Post of a floor-standing lift arm for a dusty hall. Datum: its axis at floor level, x right, y back, z up (mm). It joins a base plate (z 20) to a flange (z 2675) under 2.3 kN m of bending from any side. A lift drive inside (x −92 to 105, y −60 to 100) bolts to the right wall's inner face (x 105) with M8 at y ±22, z 1437.5.

Access, back: rope, z 2415; cylinder 80 x 80 x 1111, z 1365. Right (y/z): hand, 25/340; 18 mm bolt head, 0/2400.

M5 threads: back covers, x ±78, 0 and ±200 from each access; hand cover, ±55/±55; control box, left, ±86/1450 and 1780; back (x/z), air unit, −20 and 40/1100, tank, −40 and 80/190 and 890.

24 mm tube holes, left: 62/1610, 70/1552. M4 hose clips, front: 5/2330, −20/1850, −40/1480. 150 a year.

The drive's mounting face at x 105 and its reach of 100 mm to the back lead to a 220 mm square hollow section with a 5 mm wall, in S355. It is sawn to 2,655 mm, the distance between base plate and flange.

A tube this long is awkward to mill, so each rear window is a row of six 115 mm hole-saw cuts at 65 mm pitch. That gives an opening 440 mm high. The necks between cuts are still 95 mm wide, and the 80 mm cylinder passes. The same saw cuts the hand hole. A 25 mm hole lets the bolt head through.

With one wall opened by 115 mm, 2.3 kN m gives about 12 MPa, so the windows need no frames. The two holes for the M8 drive screws are 11 mm, which lets the drive find its own position before it is tightened. The M5 and M4 threads are cut straight into the wall.

CAD program (build123d, mm):

```python
"""Column tube."""

from build123d import *

X = Vector(1, 0, 0)
Y = Vector(0, 1, 0)
M4 = 4
M5 = 5
M6 = 6
M8 = 8
M10 = 10
M12 = 12
M16 = 16
M20 = 20
CLEAR = {M4: 4.5, M5: 5.5, M6: 6.6, M8: 9, M10: 11, M12: 13.5, M16: 16.5, M20: 22}
COLUMN, COLUMN_WALL, COLUMN_TOP = 220, 5, 2690
BASE_T = 20
FLANGE_T = 15
COLUMN_LENGTH = COLUMN_TOP - FLANGE_T - BASE_T
WINDOW_W, WINDOW_CUTS, WINDOW_PITCH = 115, 6, 65  # a row of hole-saw cuts, as no mill takes the column
ROPE_WINDOW_Z, CYLINDER_WINDOW_Z = 2415, 1365  # the rope is changed through one, the cylinder is tilted out through the other
COVER_SCREWS = [(x, y) for x in (-78, 78) for y in (-200, 0, 200)]
AXLE_HOLE, AXLE_HOLE_Z = 25, 2400  # the lift drive's bolt with the 18 mm head is drawn through it
HATCH_AT = (25, 340)
HATCH_SCREWS = [(x, y) for x in (-55, 55) for y in (-55, 55)]
COLUMN_CLIPS = [(5, 2330), (-20, 1850), (-40, 1480)]
CYL_Z = 1430
CYL_PLATE_T = 15
CYL_PLATE_SCREWS = (-22, 22)
CONTROL_BOX_Z = 1600
CONTROL_POSTS = [(x, y) for x in (-86, 86) for y in (-150, 180)]
MAIN_AT = (-62, 10)
SIGNAL_HOLE_AT = (-70, -48)
WALL_HOLE = 24
SERVICE_UNIT_AT = (10, 1060)
RESERVOIR_AT = (35, 540)
SERVICE_SCREWS, RESERVOIR_SCREWS = [(-30, 40), (30, 40)], [(x, y) for x in (-45, 75) for y in (-350, 350)]


def facing(at, z_dir, x_dir=None):
    return Location(Plane(origin=at, z_dir=z_dir, x_dir=x_dir))


LEFT_FACE = facing((-COLUMN / 2, 0, 0), -X, -Y)
BACK_FACE = facing((0, COLUMN / 2, 0), Y, -X)
FRONT_FACE = facing((0, -COLUMN / 2, 0), -Y, X)
RIGHT_FACE = facing((COLUMN / 2, 0, 0), X, Y)
WINDOWS = [BACK_FACE * Pos(0, z) for z in (ROPE_WINDOW_Z, CYLINDER_WINDOW_Z)]
HATCH = RIGHT_FACE * Pos(*HATCH_AT)
CONTROLS = LEFT_FACE * Pos(0, CONTROL_BOX_Z)
SERVICE_UNIT = BACK_FACE * Pos(-SERVICE_UNIT_AT[0], SERVICE_UNIT_AT[1])
RESERVOIR = BACK_FACE * Pos(-RESERVOIR_AT[0], RESERVOIR_AT[1])
COLUMN_CLIP_PLACES = [FRONT_FACE * Pos(x, z) * Rot(0, 0, 90) for x, z in COLUMN_CLIPS]
COVER_SCREW_PLACES = [window * Pos(x, y) for window in WINDOWS for x, y in COVER_SCREWS] + [HATCH * Pos(x, y) for x, y in HATCH_SCREWS]
WINDOW_CUT_PLACES = [window * cut for window in WINDOWS for cut in GridLocations(0, WINDOW_PITCH, 1, WINDOW_CUTS)] + [HATCH]
UNIT_SCREW_PLACES = [SERVICE_UNIT * Pos(x, y) for x, y in SERVICE_SCREWS] + [RESERVOIR * Pos(x, y) for x, y in RESERVOIR_SCREWS]
CONTROL_POST_PLACES = [CONTROLS * Pos(x, y) for x, y in CONTROL_POSTS]
PLATE_SCREW_PLACES = [RIGHT_FACE * Pos(y, CYL_Z + CYL_PLATE_T / 2) for y in CYL_PLATE_SCREWS]

with BuildPart() as tube:
    with BuildSketch(Plane.XY.offset(BASE_T)):
        RectangleRounded(COLUMN, COLUMN, 2 * COLUMN_WALL)
        RectangleRounded(COLUMN - 2 * COLUMN_WALL, COLUMN - 2 * COLUMN_WALL, COLUMN_WALL, mode=Mode.SUBTRACT)
    extrude(amount=COLUMN_LENGTH)
    with Locations(*WINDOW_CUT_PLACES):
        Hole(WINDOW_W / 2, COLUMN_WALL)
    with Locations(RIGHT_FACE * Pos(0, AXLE_HOLE_Z)):
        Hole(AXLE_HOLE / 2, COLUMN_WALL)
    with Locations(*PLATE_SCREW_PLACES):
        Hole(CLEAR[M10] / 2, COLUMN_WALL)
    with Locations(*COLUMN_CLIP_PLACES):
        Hole(M4 / 2, COLUMN_WALL)
    with Locations(*COVER_SCREW_PLACES, *CONTROL_POST_PLACES, *UNIT_SCREW_PLACES):
        Hole(M5 / 2, COLUMN_WALL)
    with Locations(CONTROLS * Pos(*MAIN_AT), CONTROLS * Pos(*SIGNAL_HOLE_AT)):
        Hole(WALL_HOLE / 2, COLUMN_WALL)

result = tube.part
```
